Holds the motor, ring gear and lock of a prosthetic hand on one axis. Heights are from the gear plate it stands on; angles from forward.

- Lock ring: 21.54 mm, up to 4.6 mm; its lower end is centred in the gear plate.
- Ring gear: 21.04 mm, from 4.6 to 11.5 mm, inserted from below.
- Motor: 17 x 24 mm, face at 13 mm, boss 5.98 x 1 mm, three M1.6 threads on a 5 mm radius at 0°, 120° and 240°.
- Side plate: 3 mm, underside at 16.5 mm, hole 24 mm, M1.6 threads on a 14 mm radius at 53°, 143°, 233° and 323°.
- Lead sleeve: 2.8 mm, 14.6 mm out at 219°.
- Wrist disc: 14.5 mm away at 180°.
- A snap cap with a 24.6 mm bore rests at 33 mm. Its two beads, 23.8 mm across, hook in 2.7 to 4.5 mm lower; its 2.6 mm lug sits at 40°.
- Torque: 0.6 N m.

Gears of this size need their seats concentric, so the part is turned, and the lock ring's seat, the ring gear's seat, the motor's pilot and the outer land come from one chucking. 6061 is strong enough: 0.6 N m is only 11 N on each flange screw.

The lower bore is 21.5 mm and steps down to 21 mm, so the ring gear slides past the lock's seat before it presses home. A 1.5 mm wall across the bore carries the motor by its 6 mm boss and three countersunk screws.

Outside, a 23.96 mm land fits the side plate's hole. Above it a 2 mm flange, 31.6 mm across, rests on the plate; it has a flat that clears the wrist disc by 0.3 mm and a notch for the lead. The neck is 24.5 mm across, with a groove 1.8 mm wide and 0.5 mm deep for the cap's beads and a slot in its rim for the lug. Five fine rings are cut below the groove.

The model, in CadQuery:

```python
"""Drive housing. The gear plate's upper face, from which the brief counts heights, is at z = 15.5; forward is +x."""

import math
import cadquery as cq

RUN = 0.04                       # a sliding shaft or pilot is this much under its hole
END_PLAY = 0.1                   # between machined faces
EDGE = 0.3                       # lead-in chamfer
CLEAR = {1.6: 1.7, 2: 2.2, 2.5: 2.7, 3: 3.2}
PLATE_T = 3
GEAR_PLATE_T = 4
GEAR_PLATE_Z = 11.5
SIDE_Z = 32
GEAR_PLATE_TOP = GEAR_PLATE_Z + GEAR_PLATE_T
SIDE_TOP = SIDE_Z + PLATE_T
HOUSING_D, HOUSING_BORE, NECK_D, NECK_TO = 24, 21, 24.5, 48.5
FLANGE_D, FLANGE_T, FLANGE_FLAT, FLANGE_HOLE = 31.6, 2, 14.2, 1.8
FLANGE_SCREW_AT, FLANGE_SCREW_ANGLES = 14, (53, 143, 233, 323)
NECK_RINGS, NECK_RING_W, NECK_RING_DEPTH = (38.2, 39.1, 40, 40.9, 41.8), 0.4, 0.2
SNAP_FROM, SNAP_W, SNAP_DEPTH = 44, 1.8, 0.5
KEY_ANGLE, KEY_W, KEY_H = 40, 3, 1.5                         # a lug keeps the cap from turning on the motor's wires
WALL_FROM, WALL_TO = 27, 28.5                                # the wall that carries the motor
WIRE_WAY_AT = 14.6
WIRE_WAY_ANGLE = 219
WIRE_WAY_D = 3
MOTOR_BOSS = 6
MOTOR_SCREW_AT, MOTOR_SCREW_ANGLES = 5, (0, 120, 240)
LOCK_D = 21.5
LOCK_FROM = 13.4
LOCK_FLOOR_T = 0.6
LOCK_H = 6
LOCK_Z = LOCK_FROM + LOCK_FLOOR_T + END_PLAY
LOCK_TO = LOCK_Z + LOCK_H
RING_GEAR_D = 21


def polar(radius, angle):
    return radius * math.cos(math.radians(angle)), radius * math.sin(math.radians(angle))


def half_section(*corners):
    """The half section of a turned piece from (diameter, z) or (diameter, z, chamfer)."""
    points, spots = [], [cq.Vector(corner[0] / 2, corner[1]) for corner in corners]
    for corner, before, spot, after in zip(corners, spots[-1:] + spots, spots, spots[1:] + spots[:1]):
        points += [spot + (other - spot).normalized() * corner[2] for other in (before, after)] if len(corner) == 3 else [spot]
    return cq.Workplane("XZ").polyline(points).close()


def sunk_head(screw):
    return 2.24 * screw + 0.05


def turned(*corners):
    return half_section(*corners).revolve(360, (0, 0), (0, 1))


FLANGE_TOP = SIDE_TOP + FLANGE_T
NECK_GROOVES = [*((z, NECK_RING_W, NECK_RING_DEPTH) for z in NECK_RINGS), (SNAP_FROM, SNAP_W, SNAP_DEPTH)]


def housing_blank():
    """It stands on the gear plate, centred by the lock ring; its land and flange set the side plate."""
    body, land, step = HOUSING_D - 0.2, HOUSING_D - RUN, LOCK_TO + EDGE
    return turned((LOCK_D, GEAR_PLATE_TOP, EDGE), (body, GEAR_PLATE_TOP, EDGE), (body, SIDE_Z - 1), (land, SIDE_Z), (land, SIDE_TOP), (FLANGE_D, SIDE_TOP),
                  (FLANGE_D, FLANGE_TOP, EDGE), (NECK_D, FLANGE_TOP), (NECK_D, NECK_TO, EDGE), (HOUSING_BORE, NECK_TO, EDGE), (HOUSING_BORE, WALL_TO),
                  (MOTOR_BOSS, WALL_TO), (MOTOR_BOSS, WALL_FROM), (RING_GEAR_D, WALL_FROM), (RING_GEAR_D, step + 0.5), (LOCK_D, step))


piece = housing_blank()
for z, width, depth in NECK_GROOVES:
    piece = piece.cut(cq.Workplane("XY", origin=(0, 0, z)).circle(NECK_D / 2 + 0.5).circle(NECK_D / 2 - depth).extrude(width))

# flat toward the wrist disc, wire notch, screw holes
flange = cq.Workplane("XY", origin=(0, 0, SIDE_TOP))
piece = (
    piece
    .cut(flange.center(-FLANGE_FLAT - 2, 0).rect(4, FLANGE_D).extrude(FLANGE_T))
    .cut(flange.pushPoints([polar(WIRE_WAY_AT + 1, WIRE_WAY_ANGLE)]).slot2D(2 + WIRE_WAY_D, WIRE_WAY_D, WIRE_WAY_ANGLE).extrude(FLANGE_T))
    .cut(flange.pushPoints([polar(FLANGE_SCREW_AT, angle) for angle in FLANGE_SCREW_ANGLES]).circle(FLANGE_HOLE / 2).extrude(FLANGE_T))
)

key = (
    cq.Workplane("XY")
    .box(4, KEY_W, KEY_H, centered=(True, True, False))
    .translate((HOUSING_BORE / 2 + 1, 0, NECK_TO - KEY_H))
    .rotate((0, 0, 0), (0, 0, 1), KEY_ANGLE)
)
piece = piece.cut(key)

# ISO 10642 screws, sunk into the wall from below; y is reversed on this plane
wall_underside = cq.Workplane(cq.Plane(origin=(0, 0, WALL_FROM), xDir=(1, 0, 0), normal=(0, 0, -1)))
piece = (
    piece.copyWorkplane(wall_underside)
    .pushPoints([polar(MOTOR_SCREW_AT, -angle) for angle in MOTOR_SCREW_ANGLES])
    .cskHole(CLEAR[1.6], sunk_head(1.6), 90, depth=WALL_TO - WALL_FROM)
)

result = piece
```
